In a remote-controlled mower, an electric actuator lies along each side wall and lifts the cutting deck. Its tail turns on a 12 mm pin that passes through the 3 mm wall. The wall alone would let the pin tilt, so this part must hold the pin's inner end.

- Pin axis: square to the wall. All sizes are from it and from the wall's inner face.
- Actuator tail: 22 mm wide, centred 40 mm from the wall, reaching 11 mm above and below the axis.
- The actuator's gearbox begins 24 mm ahead of the pin and reaches 25 mm from its centreline. It swings up to 3°.
- Thrust: 2 kN peak along the machine, of which 1.5 kN falls on this part.
- The part is fixed to the wall for good and stays outdoors.
- Needed: 600 a year.

The pin's inner end needs a plate beyond the tail, and that plate needs a path back to the wall. One L folded from 5 mm S235 does both. It is welded on, and painted like the wall against rust.

The upright leg stands 0.5 mm from the tail. The level leg passes 20 mm under the axis, clear of the tail, and takes the thrust edgewise. It is 36 mm wide, so it stays behind the gearbox. Where its foot begins to flare, bending is 1500 × 36 / (5 × 36² / 6) = 50 MPa. The foot widens to 84 mm to spread the load on the thin wall.

The pin sits 22.5 mm above the leg's middle, which also twists it: 33,750 / (0.304 × 36 × 5²) = 123 MPa of shear at peak thrust. Direct shear adds 1.5 × 1500 / (36 × 5) = 12.5 MPa on one face, which brings that face to S235's yield in shear, 235 / √3 = 136 MPa. Only the surface yields there: the whole section gives way at 136 × 5² × (3 × 36 − 5) / 6 = 58,400 N mm of twist, 1.7 times the peak. That is the tightest figure here, and it rules out thinner plate.

The 12.2 mm pin hole is drilled after folding, so the bend's tolerance doesn't shift it.

CAD program (CadQuery, mm):

```python
"""Actuator bracket. About the actuator's pin, from the middle of the tail: y up, z toward the wall, whose inner face is at z = 40. It carries the pin's inner end on a level leg, which takes the thrust edgewise."""

import cadquery as cq

HALF_W, WALL_T = 415, 3
INSIDE = HALF_W - WALL_T
PLATE_T, PLATE_R = 5, 6  # the plate's thickness and inner bend radius
CRANK_X, CRANK_T = 349, 8
BUSH_FLANGE = 2
PLAY = 0.5
PIN_D = 12
PIN_HOLE = PIN_D + 0.2
TIE = 25
TIE_X = CRANK_X + CRANK_T + BUSH_FLANGE + PLAY + TIE / 2
TAIL_W = 22

drop, wall, half, foot = 20, INSIDE - TIE_X, 18, 42
face = -TAIL_W / 2 - PLAY - PLATE_T

part = (
    cq.Workplane("YZ")
    .polyline([
        (-drop - PLATE_T, wall),
        (-drop - PLATE_T, face),
        (16, face),
        (16, face + PLATE_T),
        (-drop, face + PLATE_T),
        (-drop, wall),
    ])
    .close()
    .extrude(half, both=True)
    .edges(cq.selectors.NearestToPointSelector((0, -drop, face + PLATE_T)))
    .fillet(PLATE_R)
    .edges("<Y and <Z")
    .fillet(PLATE_R + PLATE_T)
)

flare = [(half, wall - 18), (half + 6, wall - 11), (foot, wall - 8), (foot, wall)]
flange = (
    cq.Workplane("XZ", origin=(0, -drop, 0))
    .polyline(flare + [(-x, z) for x, z in flare[::-1]])
    .close()
    .extrude(PLATE_T)
)
pin_hole = cq.Workplane("XY").circle(PIN_HOLE / 2).extrude(-TAIL_W)

result = part.union(flange).cut(pin_hole)
```
